A soft line has to be shut and reopened with one hand. The tubing is 6.4 mm outside with a 3.2 mm bore, and carries liquid at up to 1 bar.

The bore closes once the tube is pressed flatter than 3.2 mm. We estimate that it pushes back with 35 N at that gap and 64 N at 2.4 mm. The thumb may need 60 N at most. The line may stay shut for three days at up to 40 °C, and must not open by itself.

Your part is threaded on from the tube's free end, before a coupling is fitted. It stays on the line and can be shifted along it while open. Nothing else limits its room. It is gamma sterilised and wiped with 70% ethanol. One per set makes 20,000 a year.

One moulding can be hinge, jaw and lock at once, which saves hand assembly. Stabilised polypropylene bends well and stands the irradiation; acetal would not.

Open, the two ridges are 6.9 mm apart, and the end openings are 7.2 mm wide, so the tube slides freely. The arm is a lever about the loop. At a gap of 2.7 mm the tube's 53 N becomes 53 x 13 / 26 = 27 N at the thumb. Bending and teeth add about as much.

Five teeth, 1.7 mm apart, lock the arm's tip, and its upturned lip draws itself into the tooth under load. The fourth shuts the line; the fifth takes up creep over days. Pushing the post outward releases it.

The base is 3.5 mm thick to keep the squeeze, and thins to about 2 mm in the loop, which bends; the arm is 2.4 mm. The ridges are cored to walls of 0.8 to 2.5 mm, thinnest on the arm ridge's side toward the post. Thumb force and creep both need a trial on real tubing.

The model, in CadQuery:

```python
"""Pinch clamp."""

import math

import cadquery as cq

CLAMP_W = 16
CLAMP_T = 2.4
CLAMP_DRAFT = 0.6
JAW_GAP = 6.9
BASE_T, BASE_RUN_OUT = 3.5, 1  # the base is thickened to keep the squeeze, and thins out into loop and knee, which bend
LOOP_AT, LOOP_R, ARM_ANGLE, ARM_LENGTH = (-8, 2.2), 10.8, 29.5, 25.3
KNEE_X, KNEE_R, POST_ANGLE, POST_LENGTH = 14.5, 6.5, 16, 20.8
TEETH, TOOTH_PITCH, TOOTH_H, BEAK = 5, 1.7, 0.8, 3
LOOP_EYE, POST_EYE = (3.2, 10, 7.2), (1.3, 10, 7.2)
RIDGE_SPAN = (3.5, 18.5)
BASE_Y = LOOP_AT[1] - LOOP_R
KNEE_AT = (KNEE_X, BASE_Y + KNEE_R)


def frame_at(center, angle, y):
    turn = cq.Location((0, 0, 0), (0, 0, 1), angle)
    return cq.Location((center[0], center[1], 0)) * turn * cq.Location((0, y, 0))


ARM = frame_at(LOOP_AT, ARM_ANGLE, LOOP_R)
POST = frame_at(KNEE_AT, 90 + POST_ANGLE, -KNEE_R)


def on(frame, *points):
    return [cq.Vector((frame * cq.Location((x, y, 0))).toTuple()[0]) for x, y in points]


def meet(a, b, c, d):
    """The point where the line a-b crosses the line c-d."""
    a, b, c, d = (cq.Vector(p) for p in (a, b, c, d))
    return a + (b - a) * ((c - a).cross(d - c).z / (b - a).cross(d - c).z)


def inset_side(points, inset, fillets=()):
    """A run of straight edges moved to its left; the fillets start at the second point.

    Each corner is one point, or the two ends of its fillet.
    """
    points = [cq.Vector(p) for p in points]
    radii = [0, *fillets] + [0] * (len(points) - 1 - len(fillets))
    along = [(b - a).normalized() for a, b in zip(points, points[1:])]
    along = [along[0], *along, along[-1]]
    corners = []
    for p, u, v, radius in zip(points, along, along[1:], radii):
        spread = 1 + u.dot(v)
        half_turn = u.cross(v).z / spread
        both = u + v
        p = p + cq.Vector(-both.y, both.x) * (inset / spread)
        if radius:
            run = abs(half_turn) * radius - half_turn * inset
            corners.append((p - u * run, p + v * run))
        else:
            corners.append((p,))
    return corners


def draw(outline, corners):
    for corner in corners[1:]:
        outline = outline.lineTo(corner[0].x, corner[0].y)
        if len(corner) == 2:
            outline = outline.tangentArcPoint((corner[1].x, corner[1].y), relative=False)
    return outline


def clamp_outline(z, inset):
    t, jaw, first, tab = CLAMP_T, JAW_GAP / 2, POST_LENGTH - 1.5, POST_LENGTH - 8.5
    # The beak ends in a lip that turns up, so that the load draws it into the tooth
    beak = [(ARM_LENGTH - 0.7, -t), (ARM_LENGTH, 0.5 - t), (ARM_LENGTH, 0.9 - t), (ARM_LENGTH - 1.2, 0.9 - t), (ARM_LENGTH - BEAK, 0)]
    release_tab = [(tab, 0), (tab, -0.3), (POST_LENGTH - 1.5, -0.3), (POST_LENGTH, -0.8), (POST_LENGTH, 1.2)]
    rack = [(first - k * TOOTH_PITCH - land, t - 0.3 + rise) for k in range(TEETH) for land, rise in ((0, TOOTH_H), (0, 0), (0.45, 0))]

    # The two ridges that pinch the tube, rounded at crest and root
    under = on(ARM, (0, -t), (ARM_LENGTH - 0.7, -t))
    left, right = on(ARM, *((x, -t / 2) for x in RIDGE_SPAN))
    arm_ridge = [meet(left, (-0.6, jaw), *under), (-0.6, jaw), (0.6, jaw), meet(right, (0.6, jaw), *under)]
    y = BASE_Y + BASE_T
    top = [(KNEE_X + BASE_RUN_OUT / 2, y), (LOOP_AT[0] - BASE_RUN_OUT, y)]
    base_ridge = [
        meet((3.5, BASE_Y + t), (0, -jaw), *top),
        (0, -jaw),
        (-1.2, -jaw),
        meet((-5.5, BASE_Y + t), (-1.2, -jaw), *top),
    ]

    bottom = inset_side([(LOOP_AT[0], BASE_Y), (KNEE_X, BASE_Y)], inset)
    post = inset_side(on(POST, (0, 0), *release_tab, *rack, (first - TEETH * TOOTH_PITCH, t), (0, t)), inset)
    base = inset_side([top[0], *base_ridge, top[1]], inset, (1.5, 0.7, 0.7, 1.5))
    arm = inset_side([under[0], *arm_ridge, *on(ARM, *beak, (0, 0))], inset, (1.2, 0.7, 0.7, 1.5))

    # The inside of the knee runs tangent into the base
    knee_end = base[0][0]
    chord = post[-1][0] - knee_end
    knee_mid = (
        knee_end.x + chord.Length / 2,
        knee_end.y + chord.Length * (chord.Length - chord.x) / (2 * chord.y),
    )

    start = bottom[0][0]
    outline = cq.Workplane("XY", origin=(0, 0, z)).moveTo(start.x, start.y)
    outline = draw(outline, bottom).tangentArcPoint((post[0][0].x, post[0][0].y), relative=False)
    outline = draw(outline, post).threePointArc(knee_mid, (knee_end.x, knee_end.y))
    outline = draw(outline, base).tangentArcPoint((arm[0][0].x, arm[0][0].y), relative=False)
    outline = draw(outline, arm).tangentArcPoint((start.x, start.y), relative=False)
    return outline.close().val()


def clamp_eye(side):
    """The opening for the tube: side -1 in the loop, 1 in the post."""
    start, y, length, width = {-1: (LOOP_AT[0] - 4, *LOOP_EYE), 1: (KNEE_X, *POST_EYE)}[side]
    plane = cq.Plane(origin=(start, y, 0), xDir=(0, 1, 0), normal=(side, 0, 0))
    return cq.Workplane(plane).slot2D(length, width).extrude(30, taper=-1)


draft_inset = CLAMP_W / 2 * math.tan(math.radians(CLAMP_DRAFT))
half = cq.Workplane(
    obj=cq.Solid.makeLoft([clamp_outline(0, 0), clamp_outline(CLAMP_W / 2, draft_inset)], True)
)
clamp = half.union(half.mirror("XY"))
clamp = clamp.cut(clamp_eye(-1)).cut(clamp_eye(1))

# Both ridges are cored from both sides, down to a web
arm_core = [(p.x, p.y) for p in on(ARM, (RIDGE_SPAN[1] - 2.2, -CLAMP_T), (RIDGE_SPAN[0] + 2.4, -CLAMP_T))]
arm_core.append((-0.4, JAW_GAP / 2 + 1.8))
base_core = [(-2.6, BASE_Y + 2), (1.4, BASE_Y + 2), (-0.6, -JAW_GAP / 2 - 1.2)]
cores = (
    cq.Sketch()
    .polygon([*arm_core, arm_core[0]])
    .polygon([*base_core, base_core[0]])
    .vertices()
    .fillet(0.6)
    .reset()
)
pocket = (
    cq.Workplane("XY", origin=(0, 0, CLAMP_T / 2))
    .placeSketch(cores)
    .extrude(CLAMP_W / 2, taper=-1)
)
clamp = clamp.cut(pocket).cut(pocket.mirror("XY"))

result = clamp
```
